- Cools and shelters a 48 V, 30 A motor controller at a drone's arm end, in the rotor's wash.
- Datum: rotor axis on arm axis; x outward, z up, mm.
- Board: 1.6 thick, x −6 to 70, 84 wide, upper face at z 15. Its heat leaves upward through a soft pad, 48 × 42 × 2, centred at x 34. Near x 0, from y −34 to 25, soldered wire ends stand out of the upper face.
- Screws from below: M3 × 16 at (61, ±33), heads at z 6.4, end in this part. M3 × 12 at (33, ±27) pass on into the motor mount at z 19.
- Inboard of x 26 the part lies under the mount's dome, about 46 half width there. Outboard its sides and end are in the open, but from z 19 up the dome still covers its top, out to about 54 from the rotor axis.
- A cover closes it from below at z 0.
- The board is potted from below, to z 8.
- Pesticide mist. 20,000 a year.

The case has to be heat sink, lid and potting tub at once, so it is aluminium. Die-cast A380 gives thin walls and fins in one shot; drilling, tumbling and paint follow.

The ceiling is at z 16.5, 1.5 mm above the board, so the 2 mm pad is squeezed by a quarter and makes contact all over. Low ribs keep the pad in place. Nine fins on the outer top stand 3.5 mm into the rotor's wash. They start at x 56, clear of the dome, so heat from most of the pad must run outward through the roof to reach them.

The outer shell has 2.5 mm walls. Under the dome it narrows to a tub 45 mm each side of the middle, with 1.8 mm walls. Its rim lies at z 6, 2 mm beyond the resin, so the board can be potted with the case upside down.

The front bosses rise to z 22.5. An M3 × 16 screw then gets 7.4 mm of thread and ends just below the boss's top. The rear holes are plain, 3.4 mm, because those screws hold in the mount.

The part in CadQuery (millimetres):

```python
"""Controller case."""

import math
import cadquery as cq

CAST_DRAFT = 2
WALL = 2.5
SHUT_OFF = 3.5
CASE_X, CASE_END, CASE_Y, CASE_H, PANEL_W, PANEL_H, PANEL_T = 26, 78, 50, 19, 62, 7.5, 1.2
TUB_X = -8.5
TUB_Y = 45
TUB_RIM = 6
TUB_WALL = 1.8
CASE_REAR, CASE_FRONT = [(33, 27), (33, -27)], [(61, 33), (61, -33)]
ESC_X = (-6, 70)
ESC_Y = 42
ESC_Z = 15
PAD_L = 48
PAD_W = 42
PAD_X = 34
UP, DOWN = (0, 0, 1), (0, 0, -1)


def tan(angle):
    return math.tan(math.radians(angle))


def both(half):
    """A half outline and its mirror image across the x axis."""
    return [(x, -y) for x, y in half] + list(reversed(half))


def outline(points, inset=0):
    """Sketch of a polygon, moved inward by inset."""
    wire = cq.Wire.makePolygon([cq.Vector(x, y, 0) for x, y in points], close=True)
    if inset:
        wire = wire.offset2D(-inset, "intersection")[0]
    return cq.Sketch().face(wire)


def level(z, way=UP):
    """A level workplane that looks up or down; one that looks down has its y reversed."""
    return cq.Workplane(cq.Plane((0, 0, z), (1, 0, 0), way))


def block(u0, u1, v0, v1, z, depth, draft, way=UP):
    """A rectangle drawn out from its level, narrowing by the draft."""
    return level(z, way).center((u0 + u1) / 2, (v0 + v1) / 2).rect(u1 - u0, v1 - v0).extrude(depth, taper=draft)


def post(at, d, height, draft, way=UP):
    """A round boss, d across at its root and narrowing by the draft."""
    return cq.Solid.makeCone(d / 2, d / 2 - height * tan(draft), height, cq.Vector(*at), cq.Vector(*way))


CASE_PLAN = [(CASE_X - 30, CASE_Y), (CASE_END, CASE_Y - 1)]
FIN_X, FIN_PITCH = (56, 69), 6


def case_side(back=0):
    """Side view of what lies outboard of the seam with the mount's dome."""
    return [(CASE_X - back, -1), (CASE_X - back + (CASE_H + 3) * tan(SHUT_OFF), CASE_H + 2), (CASE_END + 2, CASE_H + 2), (CASE_END + 2, -1)]


def case_body(wall=0):
    side = cq.Workplane("XZ").polyline(case_side(4 * wall)).close().extrude(300, both=True)
    return (
        cq.Workplane("XY")
        .placeSketch(outline(both(CASE_PLAN), wall).vertices(">X").fillet(16 - wall))
        .extrude(CASE_H - wall, taper=CAST_DRAFT)
        .faces(">Z").edges("not <X").fillet(10 - wall)
        .intersect(side)
    )


def tub_body(wall=0):
    """The case's back, which lies inside the dome and closes it to a tub."""
    plan = both([(TUB_X, TUB_Y), (CASE_X + 8 + 3 * wall, TUB_Y)])
    return (
        level(TUB_RIM)
        .placeSketch(outline(plan, wall).vertices("<X").fillet(10 - wall))
        .extrude(CASE_H - TUB_RIM - (WALL if wall else 0), taper=CAST_DRAFT)
        .faces(">Z").edges("not >X").fillet(1.5 if wall else 4)
    )


def end_panel():
    """The raised oval on the outer end; case and cover each carry half of it."""
    oval = outline([(-PANEL_W / 2, 0), (PANEL_W / 2, 0), (PANEL_W / 2 - 0.4, PANEL_H), (0.4 - PANEL_W / 2, PANEL_H)])
    return block(CASE_END - 1.5, CASE_END + PANEL_T, -PANEL_W, PANEL_W, 0, PANEL_H, CAST_DRAFT).intersect(
        cq.Workplane("YZ").placeSketch(oval.vertices(">Y").fillet(6.5)).extrude(300, both=True)
    )


def case_room():
    x0, x1 = ESC_X[0] + 1.5, PAD_X - PAD_L / 2 - 3.5
    # room over the wires' soldered ends
    wire_room = (
        cq.Workplane("XY", origin=((x0 + x1) / 2, 0, CASE_H - WALL))
        .placeSketch(cq.Sketch().rect(x1 - x0, 2 * (ESC_Y - 5)).vertices().fillet(3))
        .extrude(0.7, taper=10)
    )
    return (
        case_body(WALL)
        .cut(block(CASE_X - 20, CASE_X + WALL, -2 * CASE_Y, 2 * CASE_Y, TUB_RIM, CASE_H, -CAST_DRAFT))
        .union(tub_body(TUB_WALL))
        .union(wire_room)
    )


def case_casting():
    """The finned upper half, which is the board's heat sink and the tub that it is potted in."""
    case = case_body().union(tub_body()).union(end_panel()).cut(case_room())
    for k in range(-4, 5):
        case = case.union(block(*FIN_X, k * FIN_PITCH - 1.1, k * FIN_PITCH + 1.1, CASE_H - 1, 4.5, 3))
    for x, y in CASE_FRONT + CASE_REAR:
        case = case.union(post((x, y, CASE_H - 1), 7.4, CASE_H - 1 - ESC_Z, 3, DOWN))
    for x, y in CASE_FRONT:
        case = case.union(post((x, y, CASE_H - 1), 7.4, 4.5, 3))
    for side in (-1, 1):  # ribs that place the thermal pad
        y = side * (PAD_W / 2 + 1)
        case = case.union(block(PAD_X - 6, PAD_X + 6, y - 0.8, y + 0.8, CASE_H - WALL, 0.7, 5, DOWN))
        x = PAD_X + side * (PAD_L / 2 + 1)
        case = case.union(block(x - 0.8, x + 0.8, -6, 6, CASE_H - WALL, 0.7, 5, DOWN))
    return case


result = (
    case_casting()
    .cut(level(ESC_Z).pushPoints(CASE_FRONT).circle(3 / 2).extrude(10))
    .cut(level(ESC_Z).pushPoints(CASE_REAR).circle(3.4 / 2).extrude(10))
)
```
